In a robot arm, a push rod moves the forearm from a crank. At each end of the rod a pin stands out from one side of the driven or driving piece and carries the rod's bearings.

From the face of the holding eye that looks at the rod:
- The eye is ductile iron, 74 mm long, 128 mm outside, with a 72 mm bore.
- A 15 mm spacer comes first, then two 32014 taper bearings (bore 70 mm, 25 mm wide) with 10 mm between them: 60 mm in all, with the load in the middle, 45 mm out.
- An end plate must clamp that stack. It has six 11 mm holes on a 50 mm circle.
- Rod force: 50 kN at rest, 110 kN at peak, in both directions.
- The pin must not work loose, and must come out for repair.

Make 120 a year.

This is a cantilever under a reversing load, so bending and the grip in the eye decide it. At 110 kN the 70 mm journal sees 110,000 × 45 / 33,700 = 147 MPa. Quenched and tempered 42CrMo4 takes that repeatedly.

In the eye the pin is 72.09 mm, 0.09 mm over the bore. It goes in chilled, and then presses on the iron with about 75 MPa. The journal is 2 mm smaller than the seat, so it passes through the bore without scraping it. A 92 mm head, 8 mm thick, stops the pin at the eye's far side.

The journal ends 0.3 mm short of the bearing stack, so the end plate clamps the cones and not the pin. Its six M10 threads surround an M16 thread that draws the pin home. An M20 thread in the head takes a puller, once the eye is warmed to ease its grip.

All diameters are turned, from both ends.

The part in CadQuery (millimetres):

```python
"""Push rod pin. z = 0 is under the head; the journal points to -z, and the eye's face that looks at the rod lies at z = -74."""

import cadquery as cq

LEAD_IN = 1  # chamfer of seats and shaft ends
PRESS = 0.04  # interference of pressed pins
SHRINK = 0.09  # interference of this pin, which goes in chilled: 75 MPa keep its eye from gaping
PITCH = {3: 0.5, 4: 0.7, 5: 0.8, 6: 1, 8: 1.25, 10: 1.5, 12: 1.75, 16: 2, 20: 2.5, 24: 3}
TAP_DRILL = {3: 2.5, 4: 3.3, 5: 4.2, 6: 5, 8: 6.8, 10: 8.5, 12: 10.2, 16: 14, 20: 17.5, 24: 21}
TAPER_BORE, TAPER_WIDTH = 70, 25  # taper roller bearing 32014
PUSH_SEAT, PUSH_LAND = 37, 10
LINK_GAP = 3
PIN_RIM, PIN_HEAD = 11, 8  # a pin's head: beyond its journal, and high
SEAT_STEP = 2  # eyes and hubs are so much wider than the journals that pass through them
UPPER_EYE = (-61, 13)
LONG_EYE = UPPER_EYE[1] - UPPER_EYE[0]

spacer_length = LINK_GAP + PUSH_SEAT - TAPER_WIDTH
journal_length = 2 * TAPER_WIDTH + PUSH_LAND - 0.3
end = -LONG_EYE - spacer_length - journal_length
head = TAPER_BORE / 2 + PIN_RIM
r = (TAPER_BORE + PRESS / 2) / 2
seat = (TAPER_BORE + SEAT_STEP + SHRINK) / 2

PUSH_PIN_PROFILE = [
    (0, end),
    (r - LEAD_IN, end),
    (r, end + LEAD_IN),
    (r, -LONG_EYE),
    (seat, 4 - LONG_EYE),
    (seat, 0),
    (head, 0),
    (head, PIN_HEAD - 1),
    (head - 1, PIN_HEAD),
    (0, PIN_HEAD),
]


def turned(profile):
    """A body of revolution about Z from (radius, z) corners."""
    return cq.Workplane("XZ").polyline(profile).close().revolve(360, (0, 0), (0, 1))


def blind_hole(d, depth):
    """A tapped blind hole that goes down from z = 0."""
    r, core, floor = d / 2, TAP_DRILL[d] / 2, -depth - 3 * PITCH[d]
    return turned([(0, 0.5), (r, 0.5), (r, -depth), (core, -depth), (core, floor), (0, floor - 0.6 * core)])


def make_push_rod_pin():
    # In a large journal: the thread that draws it into its seat, and those of the end plate.
    draw_thread = blind_hole(16, 28).rotate((0, 0, 0), (1, 0, 0), 180).translate((0, 0, end))
    end_screw = blind_hole(10, 24).rotate((0, 0, 0), (1, 0, 0), 180).val()
    end_screws = (
        cq.Workplane("XY", origin=(0, 0, end))
        .polarArray(25, 0, 360, 6)
        .eachpoint(lambda loc: end_screw.moved(loc), True)
    )
    return (
        turned(PUSH_PIN_PROFILE)
        .cut(blind_hole(20, 32).translate((0, 0, PIN_HEAD)))
        .cut(draw_thread)
        .cut(end_screws)
    )


result = make_push_rod_pin()
```
